- Sets the preload of the two bearings that hold a ball screw lengthwise, so that a measuring machine's bridge has no play when it reverses.
- Bearings: angular contact, 10 × 26 × 8, flush-ground, mounted back to back. Inner rings are 15 across.
- Their outer rings sit against a web in the housing, nominally 8 wide and bored 21; each web is measured.
- This part stands between the inner rings, on a 10 mm shaft. A lock nut clamps the stack.
- Wanted preload: about 250 N, which takes 0.02 mm of closing.
- Thrust: 440 N, reversing.
- One per machine, 300 a year.

Back-to-back bearings are preloaded by drawing their inner rings together. The sleeve is therefore ground 0.02 shorter than the web that parts the outer rings: 7.98 for a web of exactly 8. The nut closes that gap and then meets a solid stack, so its tightness doesn't set the preload.

A milled web can vary by more than 0.02, so a sleeve of fixed length could leave play or overload the balls. Each one is matched to its measured housing, which is practical at 300 a year.

It is turned from C45 bar, and both ends are ground, since an uneven face would tilt the rings. The 10.2 bore slips over the shaft. The 14 outside stays within the inner rings and leaves 3.5 mm to the housing's bore.

CAD program (build123d, mm):

```python
"""Preload sleeve. Ground 0.02 shorter than the web of its housing measures: the lock nut then preloads the two bearings with about 250 N."""

from build123d import *

PRELOAD = 0.02
PLATE_T = 24


def outline(plane, points):
    """A sketch of a polygon; a third number rounds that corner."""
    with BuildSketch(plane) as sketch:
        with BuildLine():
            Polyline(*[p[:2] for p in points], close=True)
        make_face()
        for radius in {p[2] for p in points if len(p) > 2}:
            spots = [Vector(p[:2]) for p in points if p[2:] == (radius,)]
            fillet([v for v in sketch.vertices() if any((Vector(v) - s).length < 1e-6 for s in spots)], radius)
    return sketch.sketch


def turned(profile, mode=Mode.ADD):
    """A profile of (diameter, z) points, revolved about z."""
    revolve(outline(Plane.XZ, [(d / 2, *rest) for d, *rest in profile]), Axis.Z, mode=mode)


def ring(outside, bore, length):
    turned([(bore, 0), (outside, 0), (outside, length), (bore, length)])


with BuildPart() as sleeve:
    ring(14, 10.2, PLATE_T - 16 - PRELOAD)

result = sleeve.part
```
